This housing joins a tabletop robot's upper arm to its forearm; 300 a year. Datum: elbow axis y (left positive), x forward, z up.
- It swings in a fork 81 mm wide. Behind the axis, stay within 60 mm of it.
- Left: reducer body Ø62, with a 62 × 70 × 4 lip seal round it. Output face Ø46 at y = 24.5, eight M4 on 28 mm, a 4 mm dowel on 38 mm.
- Right: bearing 40 × 52 × 7. A fixed Ø10 stop pin, 37 mm from the axis, reaches in to y = −34.5 and sweeps 260°, from 17° above +x over the top; a Ø14 × 6 buffer ends each way.
- Front, on z = 30: a roll drive. Its Ø62 adapter seats at x = 80, eight M3 on 56 mm. Behind it a motor, 40 square and Ø46 over corners, reaches x = 15 with plugs. The forearm's Ø74 root turns from x = 89.5, against a Ø71 lip seal held in this housing.
- Cables of 4 and 3 mm come in through the right bearing's fixed hollow stub, bore 29 mm, to the roll motor's plugs, and go on forward through that motor's hollow shaft.
- Peak torque: 54 N m at the elbow, 19 N m in roll.
- Dust and splashes.

The housing must be hollow for the motor yet carry bores on three sides, so I cast it in A356 round a sand core and machine the seats. The walls are 4.5 mm. At 79 mm wide it clears the fork by 1 mm a side.

On the left, a pilot centres the reducer's output against a 4.5 mm web. At 54 N m each M4 screw takes 54 / (8 × 0.014) = 480 N. The web is only a Ø50.5 boss; the floor round it stands back to y = 21.5, which leaves the motor's flank 1.5 mm.

The right wall is 9.5 mm thick. It holds the 7 mm bearing and a stop groove 6 mm deep, with 4 mm of metal between the bearing and the buffer pockets. A 48 mm bore through this wall lets a key reach the output screws.

In the neck, a Ø62 seat centres the adapter, and a 48 mm way passes the motor's corners.

The part in FreeCAD (millimetres):

```python
"""Elbow."""

import math
import FreeCAD as App
import Part
from FreeCAD import Vector

FOREARM_X = 236
FOREARM_Z = 30
J3_SET = round(math.degrees(math.atan(FOREARM_Z / FOREARM_X)), 1)  # with the upper arm upright and J3 at 0, the wrist centre is level with the elbow axis, and the forearm dips so far; at -90, the middle of the range, J2, J3 and J5 (shoulder, elbow, wrist) lie in line
RANGE = (-220, 40)  # of J3
X, Y, Z, ORIGIN = Vector(1, 0, 0), Vector(0, 1, 0), Vector(0, 0, 1), Vector(0, 0, 0)
WALL = 4.5
STOCK = 1.5
LEAD_IN, PILOT_DEPTH, WEB = 0.5, 1.5, 4.5  # chamfer of each seat, depth of a pilot, web under output screws
IDLE_PRESS = 0.025
CLEAR = 4.5  # M4
SINK = 8  # counterbores
DOWEL_PLAY = 0.05
BUFFER_D = 14
STOP_PLAY = 0.2
MARK_WIDTH, MARK_LENGTH = 1, 5  # zero marks across the seams of J1, J2 and J4
NECK_X = 88.5
NECK_R = 37
ELBOW_LEAN = 17  # the first section leans back, so that the elbow's top leaves its barrel on a tangent
ELBOW_ROWS = [(0, 44, -49.4, 49.4, 12, 12, -0.5), (8, 44, -46.8, 51.7, 11.5, 11.3, -0.5), (22, 44, -40.6, 55.6, 10, 8.5, -0.5), (38, 43.5, -28.4, 60.4, 7.3, 4.4, -0.5),
              (50, 42, -17.5, 63.6, 4.4, 2.9, -0.3), (62, 39.3, -10.9, 66, 2.9, 2.3, 0), (75, 37.4, -7.8, 66.8, 2.2, 2.05, 0),
              (NECK_X, NECK_R, FOREARM_Z - NECK_R, FOREARM_Z + NECK_R, 2, 2, 0)]

# J3 reducer
BODY = 62
REACH = 21.5  # from the flange's seat to the output face
OUTPUT = 46
OUT_CIRCLE, OUT_COUNT = 28, 8
DOWEL, DOWEL_CIRCLE = 4, 38  # in the output, midway between two screws

# J4 reducer
J4_FLANGE = 62
J4_CIRCLE, J4_COUNT, J4_START = 56, 8, 22.5  # of the M3 flange screws

CHEEK = 5.5
GAP = 40.5  # half the width between the cheeks
WRIST_GAP = 38.5
FLANK = GAP - 1  # half the width of the link inside
OUTPUT_FACE = GAP + CHEEK - REACH
IDLE_BEARING = (40, 52, 7)
SEAL_W, SEAL_H = 4, 4  # radial seals round the reducers
STOP_THREAD, STOP_REACH, STOP_RADIUS = 10, 5, 37
STOP_GROOVE = STOP_THREAD + 0.8
STOP_ANGLE = -95 - 35
IDLE_WALL = 9.5  # the link's wall that holds bearing and groove
ADAPTER_T = 6
MOTOR_WAY = 48
NECK_FLOOR = 7
NECK_SEAL_D = 71
NECK_SEAL_H = 2.5
HUB_RADIUS = 48


def toward(angle):
    """A direction in the side view, from forward toward up."""
    return Vector(math.cos(math.radians(angle)), 0, math.sin(math.radians(angle)))


def even(count, start=0):
    return [start + 360 * k / count for k in range(count)]


def smooth(rows, count):
    """Rows at even steps of their first column, on curves that pass through the given ones and never overshoot them."""
    steps = [b[0] - a[0] for a, b in zip(rows, rows[1:])]
    rates = [[(v - u) / h for u, v in zip(a, b)] for a, b, h in zip(rows, rows[1:], steps)]
    slopes = [rates[0], *([2 * p * q / (p + q) if p * q > 0 else 0 for p, q in zip(a, b)] for a, b in zip(rates, rates[1:])), rates[-1]]
    out = []
    for i in range(count):
        s, k = i * sum(steps) / (count - 1), 0
        while k < len(steps) - 1 and s > steps[k]:
            s, k = s - steps[k], k + 1
        t, h = s / steps[k], steps[k]
        out.append([(1 + 2 * t) * (1 - t) ** 2 * a + t * (1 - t) ** 2 * h * p + t * t * (3 - 2 * t) * b + t * t * (t - 1) * h * q
                    for a, b, p, q in zip(rows[k], rows[k + 1], slopes[k], slopes[k + 1])])
    return out


def barrel_ended(sections):
    """A loft whose section at one end is swung half round the joint's axis."""
    body = Part.makeLoft(sections, True, False, False, 8)
    upper = Part.makeBox(400, 400, 200, Vector(-200, -200, 0)).rotated(ORIGIN, -Y, ELBOW_LEAN)
    half = Part.Face(sections[0]).common(upper).Faces[0]
    return body.fuse(half.revolve(ORIGIN, -Y, 180)).removeSplitter()


def spline(points, start, end):
    """A cubic spline through points at unit steps of its parameter, with the derivatives start and end at its ends."""
    first, last = points[0] + start * (1 / 3), points[-1] - end * (1 / 3)
    poles = [p * 6 for p in points[1:-1]]
    poles[0] = poles[0] - first * 1.5
    poles[-1] = poles[-1] - last * 1.5
    count = len(poles)
    pivots = [3.5] + [4.0] * (count - 2) + [3.5]
    for i in range(1, count):
        poles[i] = poles[i] - poles[i - 1] * (1 / pivots[i - 1])
        pivots[i] -= 1 / pivots[i - 1]
    poles[-1] = poles[-1] * (1 / pivots[-1])
    for i in reversed(range(count - 1)):
        poles[i] = (poles[i] - poles[i + 1]) * (1 / pivots[i])
    curve = Part.BSplineCurve()
    curve.buildFromPolesMultsKnots([points[0], first, *poles, last, points[-1]], [4] + [1] * count + [4],
                                   [float(k) for k in range(len(points))], False, 3)
    return curve.toShape()


def oval(x, half, bottom, top, below, above, hollow, wall=0):
    """A section across x, between an ellipse and a rectangle."""
    half, high, halves = half - wall, (top - bottom) / 2 - wall, []
    for s in (1, -1):
        points = []
        for k in range(25):
            cos, sin = math.cos(math.pi * k / 24), math.sin(math.pi * k / 24)
            full = above if cos > 0 else below
            r = (abs(cos) ** full + abs(sin) ** full) ** (-1 / full)
            y = half * r * sin
            dip = hollow * math.cos(math.pi / 2 * min(y / WRIST_GAP, 1)) ** 2
            points.append(Vector(x, s * y, (top + bottom) / 2 + (high - dip) * r * cos))
        way = Vector(0, s * half * math.pi / 24, 0)
        halves.append(spline(points, way, -way))
    return Part.Wire(halves)


def oval_body(rows, count, wall=0):
    sections = []
    for row in smooth(rows, count):
        lean = ELBOW_LEAN * (1 - row[0] / NECK_X) ** 2
        sections.append(oval(*row, wall).rotated(X * row[0], -Y, lean))
    return barrel_ended(sections)


def elbow_skin():
    slab = Part.makeBox(800, 2 * FLANK, 800, Vector(-400, -FLANK, -400))
    return oval_body(ELBOW_ROWS, 16).common(slab)


def rod(at, way, d, length):
    return Part.makeCylinder(d / 2, length, at, way)


def seat(way, at, steps, fits=()):
    """A stepped bore: steps are (diameter, depth) from the mouth inward; fits are the diameters that are bored to a fit, with a lead-in: H7, but N7 for the bearing, whose seat is drawn in the middle of N7."""
    profile, mouth = [(0, 0)], 0
    for d, depth in steps:
        if d in fits:
            profile += [(d + 2 * LEAD_IN, -mouth), (d, -mouth - LEAD_IN)]
        else:
            profile.append((d, -mouth))
        profile.append((d, -depth))
        mouth = depth
    profile += [(0, -mouth), (0, 0)]
    face = Part.Face(Part.makePolygon([Vector(d / 2, 0, z) for d, z in profile]))
    cutter = face.revolve(ORIGIN, Z, 360)
    cutter.Placement = App.Placement(at, App.Rotation(Z, way))
    return cutter


def hub_seats():
    """On the left a cup for seal and reducer, with the output's pilot; on the right the bearing's seat, and through it a spot face for the output screws."""
    deep, (_, outside, wide) = FLANK - OUTPUT_FACE, IDLE_BEARING
    seal = BODY + 2 * SEAL_W
    return [seat(Y, Y * FLANK, ((seal, SEAL_H), (BODY + 2, deep - PILOT_DEPTH), (OUTPUT, deep)), (seal, OUTPUT)),
            seat(-Y, -Y * FLANK, ((outside - IDLE_PRESS, wide), (outside - 4, IDLE_WALL + 1)), (outside - IDLE_PRESS,)),
            rod(Y * (OUTPUT_FACE - WEB - STOCK - 1), Y, OUT_CIRCLE + SINK, STOCK + 1)]


def hub_holes():
    face, depth = Y * OUTPUT_FACE, WEB + STOCK + 1
    holes = [rod(face + toward(a) * (OUT_CIRCLE / 2), -Y, CLEAR, depth) for a in even(OUT_COUNT)]
    dowel = rod(face + toward(180 / OUT_COUNT) * (DOWEL_CIRCLE / 2), -Y, DOWEL + DOWEL_PLAY, depth)
    return [*holes, dowel]


def stop_arc():
    """The angles of the groove's ends, as the link sees them: the middles of the buffers."""
    further = math.degrees(2 * math.asin(((STOP_THREAD + BUFFER_D) / 2 + STOP_PLAY) / (2 * STOP_RADIUS)))
    return [STOP_ANGLE + end + J3_SET + s * further for end, s in zip(RANGE, (-1, 1))]


def hub_walls():
    """The metal round a link's seats, which its core leaves standing. In the elbow the web is a boss, so that the J4 motor passes."""
    web, floor = Y * (OUTPUT_FACE - WEB - STOCK), Y * (OUTPUT_FACE + PILOT_DEPTH - WALL)
    return [rod(floor, Y, 2 * HUB_RADIUS, 40), rod(web, Y, OUTPUT + WALL, 40),
            rod(Y * (IDLE_WALL - FLANK), -Y, 2 * max(HUB_RADIUS, STOP_RADIUS + WALL), 20)]


def stop_groove():
    start, end = stop_arc()
    low, high = -FLANK - 1, STOP_REACH + 1 - FLANK
    inner, outer = (toward(start) * (STOP_RADIUS + s * STOP_GROOVE / 2) for s in (-1, 1))
    profile = Part.makePolygon([inner + Y * low, outer + Y * low, outer + Y * high, inner + Y * high, inner + Y * low])
    groove = Part.Face(profile).revolve(ORIGIN, -Y, end - start)
    buffers = [rod(toward(angle) * STOP_RADIUS + Y * low, Y, BUFFER_D, high - low) for angle in (start, end)]
    return groove.multiFuse(buffers).removeSplitter()


def motor_seat(face, depth):
    """The mouth of a link that takes a coaxial drive: a pilot for the adapter, a way for the motor, and threads in the floor between."""
    floor = face - X * depth
    threads = []
    for a in even(J4_COUNT, J4_START):
        out = Vector(0, math.cos(math.radians(a)), math.sin(math.radians(a)))
        threads.append(rod(floor + out * (J4_CIRCLE / 2), -X, 3, NECK_FLOOR + 1))
    return [seat(X, face, ((NECK_SEAL_D, NECK_SEAL_H), (J4_FLANGE, depth), (MOTOR_WAY, depth + NECK_FLOOR + 1)), (J4_FLANGE,)), *threads]


NECK = Vector(NECK_X, 0, FOREARM_Z)


def elbow_room():
    """The core of the elbow."""
    end = NECK_X - NECK_SEAL_H - ADAPTER_T - NECK_FLOOR
    box = Part.makeBox(200, 2 * (FLANK - WALL), 400, Vector(end - 200, WALL - FLANK, -200))
    return oval_body(ELBOW_ROWS, 16, WALL).common(box).cut(hub_walls()).removeSplitter()


elbow = elbow_skin().cut(elbow_room())
elbow = elbow.cut(stop_groove())
elbow = elbow.cut(hub_seats())
elbow = elbow.cut(hub_holes())
elbow = elbow.cut(motor_seat(NECK, NECK_SEAL_H + ADAPTER_T))

# a half-round groove that runs from the seam into the link
elbow = elbow.cut(rod(NECK + Y * NECK_R, -X, MARK_WIDTH, MARK_LENGTH))

result = elbow.removeSplitter()
Part.show(result)
```
